- Purpose: insulates the wire of a servo motor's coils from the steel of one slot.
- Slot, measured from the shaft axis: floor at 15.5 with 1 mm corners; walls are the sides of two 3.8 wide teeth set 30° apart; open outward at 25.
- Steel length 74, with an insulating pad 2.4 thick on each end. Just past the pads, a plastic ring joins them across the slot floors.
- Enamelled wire, 0.7 across, is laid in through the open side. A strip 8 wide and 0.5 thick then closes the slot. Last, a steel ring of 50 bore is shrunk over the teeth from 220 °C.
- Supply 340 V DC. At least 2.5 mm along the surface from wire to steel.
- Winding estimated at 128 °C, varnished afterwards.
- Quantity: 36,000 a year.

Every tenth of a millimetre here is taken from copper, so the liner is film, 0.2 mm thick. Polyester is cheap, folds hot and springs against the slot walls. Its usual class is 130 °C, so the estimated winding temperature leaves almost no reserve, and a heat run must settle it. The hot steel ring comes within 0.2 mm of the liner's folds. Polyester melts only near 255 °C, but ordinary film shrinks by about 1% at 150 °C, or 0.8 mm over this length, so the film must be bought heat-stabilised.

The blank is cut on a steel-rule die and folded to follow floor and walls up to 24.5 mm from the axis. There two lips, 2.8 mm wide, turn inward and leave a 3.6 mm opening. They bend aside for the wire, then cover the edges of the closing strip tucked beneath them.

At 80.4 mm the liner stands 3.2 mm past the steel at each end. With the film's own edge, that makes 3.4 mm from wire to steel when the liner is centred; the lips give 2.8 mm at the slot mouth. The last 0.8 mm lies past the pads, where the first turns curve over the tooth and press the film about 0.25 mm toward it; film this thin gives way.

A liner that ends inside the thickness of the pads, at 78.7 mm, is too tight for the die, which holds about ±0.25 mm. Cut at 78.45 mm it gives only 2.4 mm from wire to steel, even when centred, and over 78.8 mm it jams between plastic rings that start 2.4 mm past the steel. The steel, stacked from 0.35 mm sheets, can itself be 0.2 mm off. So the designer of the pads and rings is asked to raise the underside of the rings over the slot floors, from 2.4 to 3.5 mm past the steel; without that, this liner doesn't fit. The longest, 80.65 mm, then fits the 80.8 mm between the rings on the shortest steel, and the shortest, 80.15 mm, still gives 2.65 mm on the longest steel when pushed to one end.

Lips of 2.5 mm have nothing to spare either: cut 0.25 mm narrow, they give only 2.25 mm. At 2.8 mm they give at least 2.55 mm, and the 3.6 mm opening still lets the wire in.

The part in OpenSCAD (millimetres):

```openscad
// Slot liner. A folded film on the floor and walls of the slot whose centre line runs outward from the shaft axis along x; z runs along the shaft, from the middle of the steel. Its two lips bend aside for the wire, and the closure is tucked under them.

$fn = 96;

STACK_L = 80;
SHEET = 0.5;
SHEETS = round(STACK_L / SHEET);
END_SHEETS = 6;  // of the outer steel, beyond each end of the slotted steel
YOKE_SHEETS = SHEETS - 2 * END_SHEETS;  // round the slotted steel, and together as long
STAR_L = YOKE_SHEETS * SHEET;
BORE = 30;
BRIDGE = 0.5;
TEETH = 12;
TOOTH_W = 3.8;
SLOT_R = 1;
TOOTH_STEP = 360 / TEETH;
SLOT_FLOOR = BORE / 2 + BRIDGE;
FILM = 0.2;
// lips and overhang make each way along the film from wire to iron 2.5 or more, even when cut 0.25 short
LINER_TOP = 24.5;
LINER_LIP = 2.8;
LINER_L = STAR_L + 6.4;
TOP_R = 2 * FILM;
eps = 0.01;

// Half the width of a winding slot, r along its centre line.
function slot_half_width(r) =
    (r * sin(TOOTH_STEP / 2) - TOOTH_W / 2) / cos(TOOTH_STEP / 2);

// A circle at r along the slot, its centre `fold` away from each wall.
module fold_circles(r, fold, inset) {
    y = slot_half_width(r) - fold / cos(TOOTH_STEP / 2);
    for (side = [-1, 1])
        translate([r, side * y])
            circle(r = fold - inset);
}

module trough(inset) {
    hull() {
        fold_circles(SLOT_FLOOR + SLOT_R, SLOT_R, inset);
        fold_circles(LINER_TOP - TOP_R, TOP_R, inset);
    }
}

module liner() {
    mouth = 2 * (slot_half_width(LINER_TOP) - LINER_LIP);
    linear_extrude(height = LINER_L, center = true)
        difference() {
            trough(0);
            trough(FILM);
            translate([LINER_TOP, 0])
                square([4 * FILM, mouth], center = true);
        }
}

liner();
```
